The fork at the end of a robot's forearm holds the tilting wrist and its two motors. Datum: the wrist centre; X forward along the forearm, Z across along the tilt axis.

- Behind, a turning shaft ends at X = -139: 50 mm spigot, six M5 on 36, one 5 mm dowel on that circle, 22 mm bore for leads. A fixed ring ends at X = -145.
- The wrist barrel has a 37 mm radius and is 68 mm wide. It tilts 120 degrees each way, with a 50 mm tool flange that ends 85 mm from the centre.
- Left: a reducer with a 62 mm pilot and eight M3 on 70, flange seat at Z = -48. Right: a bearing 50 x 65 x 7 at Z = 38 to 45, free to slide 0.6 mm each way. Both must be in line.
- Two motors, 40 mm square and 95 long, lie across at X = -91, Y = ±20, one fitted from each side.
- Each outer face, at Z = ±48, carries a motor's plate on three M4, a socket for leads on two M3 and a belt cover on six M4.
- Peaks: 56 Nm in roll, 43 Nm in tilt. Every gram loads the whole arm.
- 300 a year.

Weight at the arm's tip is costly and the shape is full of rooms, so I take a cored sand casting in A356.

The fork is 96 mm across, just over a motor's length. Its cheeks are 12 mm thick and leave a 72 mm gap for the 68 mm barrel. Behind it, one pocket of 45 x 84 mm runs right through. It takes both motors one above the other, with room to slide them for belt tension.

The reducer's pilot and the shoulder behind the bearing are both 62 mm, so one pass bores the two cheeks in line. The bearing's seat is 10.6 mm deep, which lets its outer ring float while the reducer locates the wrist.

The rear face stands 1.5 mm off the fixed ring. A 12 mm wall takes the six M5 screws, and a 46 mm hole from the front lets a driver reach them before the motors go in. The spigot centres the fork. The dowel enters a blind slot with 0.3 mm of room toward and away from the centre, so it clocks without fighting the spigot.

CAD program (build123d, mm):

```python
"""Fork."""

import math
from collections import namedtuple
from functools import cache
from build123d import *

def up(z, x=0, y=0):
    return Plane((x, y, z), (1, 0, 0), (0, 0, 1))


def down(z, x=0, y=0):
    return Plane((x, y, z), (1, 0, 0), (0, 0, -1))


def ahead(x, y=0, z=0):
    return Plane((x, y, z), (0, 1, 0), (1, 0, 0))


def astern(x, y=0, z=0):
    return Plane((x, y, z), (0, 1, 0), (-1, 0, 0))


def under(y, x=0, z=0):
    return Plane((x, y, z), (1, 0, 0), (0, -1, 0))


def polar(radius, angle):
    return radius * math.cos(math.radians(angle)), radius * math.sin(math.radians(angle))


def ring(circle, count, start=0):
    return [polar(circle / 2, start + 360 * k / count) for k in range(count)]


def grid(u, v):
    return [(-u, -v), (u, -v), (u, v), (-u, v)]


def tan(angle):
    return math.tan(math.radians(angle))


Holes = namedtuple("Holes", "face spots d depth kind")
Seat = namedtuple("Seat", "face d depth lead")  # a machined bore below its face, with a lead-in chamfer
Groove = namedtuple("Groove", "face d")  # in a flat face, for an O-ring of the bore d
Pocket = namedtuple("Pocket", "face half corner depth")  # milled below its face, in half sizes
CENTRE = [(0, 0)]
PITCH = {3: 0.5, 4: 0.7, 5: 0.8, 6: 1, 8: 1.25, 10: 1.5, 12: 1.75, 14: 2, 16: 1.5}  # M16 is a fine thread
TAP_DRILL = {3: 2.5, 4: 3.3, 5: 4.2, 6: 5, 8: 6.8, 10: 8.5, 12: 10.2, 16: 14.5}
CLEAR = {3: 3.4, 4: 4.5, 5: 5.5, 6: 6.6, 8: 9, 10: 11, 12: 13.5, 14: 15.5}
RUN_OUT = 3  # pitches drilled beyond a blind thread
STOCK = 2.5  # machining stock on the castings
DRAFT = 1.5
LEAD = 0.8  # lead-in chamfer of bores
FIT = 0.03  # play of a pilot, taken off the shaft
CORD, GROOVE = 2, (2.7, 1.55)  # O-rings and their grooves: 22% squeeze, 75% fill
SLOT_ROOM = 0.3  # the dowel slides into a slot, which leaves it this room toward the pilot and away from it
FLOAT = 0.6  # the outer ring of each second bearing slides this far each way, for the stack of sizes and for warmth


def facing(frame, spot, angle):
    """An upright face at a spot of a frame, which looks along an angle."""
    return Plane(frame.from_local_coords(spot), z_dir=frame.from_local_coords(polar(1, angle)) - frame.origin)


def radial(frame, radius, angle):
    return facing(frame, polar(radius, angle), angle)


def zero_mark(face):
    """One of the two reamed holes, one each side of a joint, that line up where its axis reads zero."""
    return Holes(face, CENTRE, 3, 4, "ream")


FOREARM_LENGTH = 600
Wave = namedtuple("Wave", "flange flange_l circle count front front_l back back_l out length out_circle out_count out_screw shaft shaft_l bore")
TILT_REDUCER = Wave(78, 5, 70, 8, 62, 12, 24, 6, 44, 17, 25, 8, 4, 8, 20, 0)  # flat shaft unit 17
Belt = namedtuple("Belt", "teeth width driven driver centres")
WRIST_BELT = Belt(82, 6, 20, 20, 93)
FRONT_BEARING = (50, 80, 16)
CHEEK_BEARING = (50, 65, 7)


def dowel_slot(face, spot, d, depth):
    """A blind slot that points to the pilot in the face's middle: the pilot centres the piece, and the slot's flanks clock it."""
    at = face.from_local_coords(spot)
    return Pocket(Plane(at, at - face.origin, face.z_dir), (d / 2 + SLOT_ROOM, (d + FIT) / 2), (d - 1) / 2, depth)


def wave_spots(reducer):
    return ring(reducer.circle, reducer.count, 180 / reducer.count)


TUBE_END = 442
RING_L = 13
NOSE_END = 461
NOSE_BORE = 22
NOSE_CIRCLE = 36
NOSE_SPOTS = ring(NOSE_CIRCLE, 6)
CHEEK_R, CHEEK_REAR, CHEEK_FACE, CHEEK_INNER, CHEEK_CORNER = 52, -84, 48, 36, 32
FORK_REAR, FORK_NECK_R, FORK_WALL = TUBE_END + RING_L + 1.5 - FOREARM_LENGTH, 47, -127
GAP = [(-78, 54), (-65, 38), (-65, -38), (-78, -54)]
WRIST_MOTOR_Y = 20.25  # the motors lie one above the other
WRIST_MOTOR_X = -math.sqrt(WRIST_BELT.centres**2 - WRIST_MOTOR_Y**2)
MOTOR_POCKETS = [Pocket(face(z, WRIST_MOTOR_X - 0.5), (22.5, 42), 7, CHEEK_FACE + 1) for face, z in ((up, CHEEK_FACE), (down, -CHEEK_FACE))]
NOTCH_X, NOTCH_Y = -113, -22  # each motor's leads come up beside its encoder to a socket on that cheek
LEAD_NOTCHES = [Pocket(face(z, NOTCH_X, NOTCH_Y * z / CHEEK_FACE), (8, 6.5), 5, 26) for face, z in ((up, CHEEK_FACE), (down, -CHEEK_FACE))]
WRIST_SOCKET_AT = (-52, -21)
WRIST_SOCKET_SCREWS = [(5, -7), (5, 7)]
COVER_CIRCLE = 46
WRIST_COVER_SPOTS = [(COVER_CIRCLE, 0), (0, COVER_CIRCLE), (CHEEK_REAR, COVER_CIRCLE), (CHEEK_REAR - COVER_CIRCLE, 0), (CHEEK_REAR, -COVER_CIRCLE), (0, -COVER_CIRCLE)]
WRIST_PLATE_SPOTS = [(-55, 9), (-55, 31), (-118.5, 11)]
CHEEKS = [up(CHEEK_FACE), down(-CHEEK_FACE)]  # the belt that turns the tool runs on the right, the tilt's on the left
CHEEK_COVER_TAPS = [Holes(face, WRIST_COVER_SPOTS, 4, 8, "tap") for face in CHEEKS]
CHEEK_PLATE_TAPS = [Holes(face, WRIST_PLATE_SPOTS, 4, CHEEK_FACE - CHEEK_INNER, "tap through") for face in CHEEKS]
CHEEK_SOCKET_TAPS = [Holes(face, [(WRIST_SOCKET_AT[0] + u, WRIST_SOCKET_AT[1] + v) for u, v in WRIST_SOCKET_SCREWS], 3, 7, "tap") for face in CHEEKS]
CHEEK_BEARING_SEAT = Seat(CHEEKS[0], CHEEK_BEARING[1] + FIT / 2, 10 + FLOAT, LEAD)  # G6: the tilt reducer's bearing locates the wrist, and this one floats
CHEEK_SHOULDER = Seat(CHEEKS[0], TILT_REDUCER.front, CHEEK_FACE - CHEEK_INNER + 1, 0)  # bored in line with the reducer's pilot
J5_PILOT = Seat(CHEEKS[1], TILT_REDUCER.front, CHEEK_FACE - CHEEK_INNER + 1, LEAD)
J5_TAPS = Holes(CHEEKS[1], wave_spots(TILT_REDUCER), 3, 8, "tap")
FORK_PILOT = Seat(astern(FORK_REAR), FRONT_BEARING[0], NOSE_END - FOREARM_LENGTH - FORK_REAR, 0.5)
FORK_ACCESS = Holes(ahead(GAP[1][0]), CENTRE, 46, GAP[1][0] - FORK_WALL, "sink")
FORK_HOLES = Holes(astern(NOSE_END - FOREARM_LENGTH), NOSE_SPOTS, CLEAR[5], 12, "drill through")
FORK_SLOT = dowel_slot(FORK_HOLES.face, polar(NOSE_CIRCLE / 2, -30), 5, 6)
FORK_CABLE_HOLE = FORK_HOLES._replace(spots=CENTRE, d=NOSE_BORE)
J5_MARK_ANGLE = -45
FORK_MARKS = [zero_mark(under(-FORK_NECK_R, FORK_REAR + 7)), zero_mark(radial(up(CHEEK_INNER + 5), CHEEK_R, J5_MARK_ANGLE))]


def outline(points, at=Plane.XY):
    return at * Face(Wire.make_polygon([(x, y, 0) for x, y in points]))


def rounded(points, radius, at=Plane.XY):
    face = outline(points)
    return at * face.fillet_2d(radius, face.vertices())


def spin(profile, at=Plane.XY, mode=Mode.ADD):
    """Revolves a profile of (radius, height) points about the normal of at."""
    revolve(at * Face(Wire.make_polygon([(r, 0, z) for r, z in profile])), Axis(at.origin, at.z_dir), mode=mode)


def drafted(face, low, high, draft=DRAFT, mode=Mode.ADD):
    """A prism from low to high along the face's normal that narrows both ways from the face, which lies in the parting."""
    normal = face.normal_at() if face.normal_at().Z > 0 else -face.normal_at()
    extrude(face, high, normal, taper=draft, mode=mode)
    extrude(face, -low, -normal, taper=draft, mode=mode)


def cheek_outline(radius, at=Plane.XY):
    """Half an octagon round the wrist centre and half round CHEEK_REAR, with rounded corners; its flats stand radius off those points."""
    corners = [(x + CHEEK_REAR * (x < 0), y) for x, y in ring(2 * radius / math.cos(math.pi / 8), 8, 22.5)]
    return rounded(corners, CHEEK_CORNER + radius - CHEEK_R, at)


def bore(*seats):
    for s in seats:
        r = s.d / 2
        mouth = [(r, -s.lead), (r + s.lead, 0)] if s.lead else [(r, 0)]
        spin([(0, -s.depth), (r, -s.depth), *mouth, (0, 0)], s.face, Mode.SUBTRACT)


def drill(*patterns):
    for h in patterns:
        above = 6 if h.kind == "sink" else 0.5
        past = 1 if h.kind.endswith("through") else 0
        with Locations(h.face.offset(above)), Locations(*h.spots):
            Hole(h.d / 2, h.depth + above + past)
            if h.kind == "tap":
                Hole(TAP_DRILL[h.d] / 2, h.depth + above + RUN_OUT * PITCH[h.d])
            if h.kind == "ream":
                Hole(h.d / 2 - 0.1, h.depth + above + 1)


def groove(g):
    middle, (width, depth) = (g.d + CORD) / 2, GROOVE
    spin([(middle + u, v - depth / 2) for u, v in grid(width / 2, depth / 2)], g.face, Mode.SUBTRACT)


def pocket(p):
    area = rounded(grid(*p.half), p.corner, p.face) if p.corner else outline(grid(*p.half), p.face)
    extrude(area, p.depth, -p.face.z_dir, mode=Mode.SUBTRACT)


def machine(features):
    for f in features:
        {Seat: bore, Groove: groove, Pocket: pocket, Holes: drill}[type(f)](f)


def skim(face, width, length=0, depth=8):
    """Takes the stock off above a face, over a circle or a rectangle."""
    area = outline(grid(width / 2, length / 2)) if length else Face(Wire.make_circle(width / 2))
    extrude(face * area, depth, face.z_dir, mode=Mode.SUBTRACT)


@cache
def fork_outside():
    with BuildPart() as casting:
        drafted(cheek_outline(CHEEK_R + tan(DRAFT) * CHEEK_FACE), -CHEEK_FACE - STOCK, CHEEK_FACE + STOCK)
        spin([(0, FORK_REAR - STOCK - 2), (FORK_NECK_R, FORK_REAR - STOCK + 1), (FORK_NECK_R, CHEEK_REAR), (0, CHEEK_REAR)], ahead(0))
    return casting.part


@cache
def fork_rooms():
    with BuildPart() as gap:
        drafted(outline([*GAP, (GAP[0][0], -80), (85, -80), (85, 80), (GAP[0][0], 80)]), -CHEEK_INNER, CHEEK_INNER)
        drafted(Face(Wire.make_circle(CHEEK_SHOULDER.d / 2 - STOCK)), -CHEEK_FACE - 25, CHEEK_FACE + 25)
    with BuildPart() as motors:
        drafted(rounded(grid(*[half - 1.5 for half in MOTOR_POCKETS[0].half]), 7, MOTOR_POCKETS[0].face.offset(-CHEEK_FACE)), -CHEEK_FACE - 30, CHEEK_FACE + 30, 1.1)
        spin([(0, FORK_WALL + STOCK), (34, FORK_WALL + STOCK), (39, FORK_WALL + 8), (39, WRIST_MOTOR_X), (0, WRIST_MOTOR_X)], ahead(0))
    return gap.part, motors.part


with BuildPart() as fork:
    add(fork_outside())
    add(fork_rooms(), mode=Mode.SUBTRACT)
    for face in CHEEKS:
        skim(face, 320, 120)
    skim(FORK_PILOT.face, 110)
    machine([*CHEEK_COVER_TAPS, *CHEEK_PLATE_TAPS, CHEEK_BEARING_SEAT, CHEEK_SHOULDER, J5_PILOT, J5_TAPS, FORK_PILOT, FORK_ACCESS, FORK_HOLES, FORK_SLOT, FORK_CABLE_HOLE,
             *MOTOR_POCKETS, *LEAD_NOTCHES, *CHEEK_SOCKET_TAPS, *FORK_MARKS])

result = fork.part
```
